A vertical thruster's motor sits in a round can, 32 mm outside, in the middle of a water tunnel, and the can's lower end needs a removable watertight lid. The can's end face has a 26 mm opening, and round it a recess of 30 mm diameter and 1.2 mm depth for a 25.5 x 1.5 O-ring. Two webs 8 mm wide, with fillets of 6.5 mm at their roots, hold the can across the tunnel. Each has an M3 thread 6.5 deep in the same face, 24 mm from the centre. Water must flow freely past the webs. The lid has to make room for a plug pair of 14 x 10 x 5 mm, which reaches 4.5 mm below the face, and under it a leak probe of 10 x 4 x 2. It works in sea water at 50 m; make 60 a year.

I make the lid a small cup, turned in 6061 and milled to its outline, then anodised against the sea water. Its flat rim closes the can's recess, where the 1.5 mm O-ring is squeezed to 1.2, or 20%. A pilot of 25.9 mm reaches 2.5 into the opening and centres it.

The cup is 28 mm outside and 24 inside, and its floor lies 9 mm below the can's face. The plug ends at 4.5 and the probe takes the lowest 2, so 2.5 mm is left for wires. With a 2 mm floor, 0.5 MPa gives 1.24 x 0.5 x 12² / 2² = 22 MPa, even if the edge is taken as free to turn.

The two ears are 8 mm wide, like the webs behind them, so they take nothing from the water's way. They are 3 thick, and an M3 x 8 screw gets 5 mm of thread. The cup's outer edge is rounded to 3 mm.

The model, in CadQuery:

```python
"""Can cover. y = 0 is the can's end face, and y points down from it, out of the can; z, here UP, runs along the ears."""

import cadquery as cq

POD_R = 16
CLEAR = {2: 2.4, 2.5: 2.9, 3: 3.4, 4: 4.5, 5: 5.5}  # ISO 273 clearance holes
TUNNEL_HALF = 56
CAN_FLOOR = -53.5
WEB_T = 8
WEB_R = 6.5
CAN_OPENING_R = 13
COVER_R, COVER_H, COVER_WALL, COVER_EDGE_R, COVER_EAR_T, COVER_SCREW_R = 14, 11, 2, 3, 3, 24


def ears(screw_r, thickness):
    return (
        cq.Workplane("XZ")
        .circle(POD_R)
        .extrude(-thickness)
        .union(cq.Workplane("XZ").slot2D(2 * screw_r + WEB_T, WEB_T, 90).extrude(-thickness))
        .edges("|Y")
        .filter(lambda e: abs(abs(e.Center().x) - WEB_T / 2) < 0.01 and abs(e.Center().z) < POD_R)
        .fillet(WEB_R)
    )


COVER_PILOT_R, COVER_PILOT_Y, COVER_BORE_R, COVER_FLOOR = CAN_OPENING_R - 0.05, -TUNNEL_HALF - CAN_FLOOR, COVER_R - COVER_WALL, COVER_H - COVER_WALL

cover = (
    cq.Workplane("XY")
    .moveTo(0, COVER_PILOT_Y)
    .lineTo(COVER_PILOT_R - 0.3, COVER_PILOT_Y)
    .lineTo(COVER_PILOT_R, COVER_PILOT_Y + 0.5)
    .lineTo(COVER_PILOT_R, 0)
    .lineTo(COVER_R, COVER_EAR_T)
    .lineTo(COVER_R, COVER_H - COVER_EDGE_R)
    .tangentArcPoint((COVER_R - COVER_EDGE_R, COVER_H), relative=False)
    .lineTo(0, COVER_H)
    .close()
    .revolve(360, (0, 0, 0), (0, 1, 0))
    .union(ears(COVER_SCREW_R, COVER_EAR_T))
)

bore = cq.Workplane("XZ", origin=(0, COVER_PILOT_Y, 0)).circle(COVER_BORE_R).extrude(-(COVER_FLOOR - COVER_PILOT_Y))
screw_holes = (
    cq.Workplane("XZ")
    .pushPoints([(0, COVER_SCREW_R), (0, -COVER_SCREW_R)])
    .circle(CLEAR[3] / 2)
    .extrude(-COVER_EAR_T)
)

result = cover.cut(bore).cut(screw_holes)
```
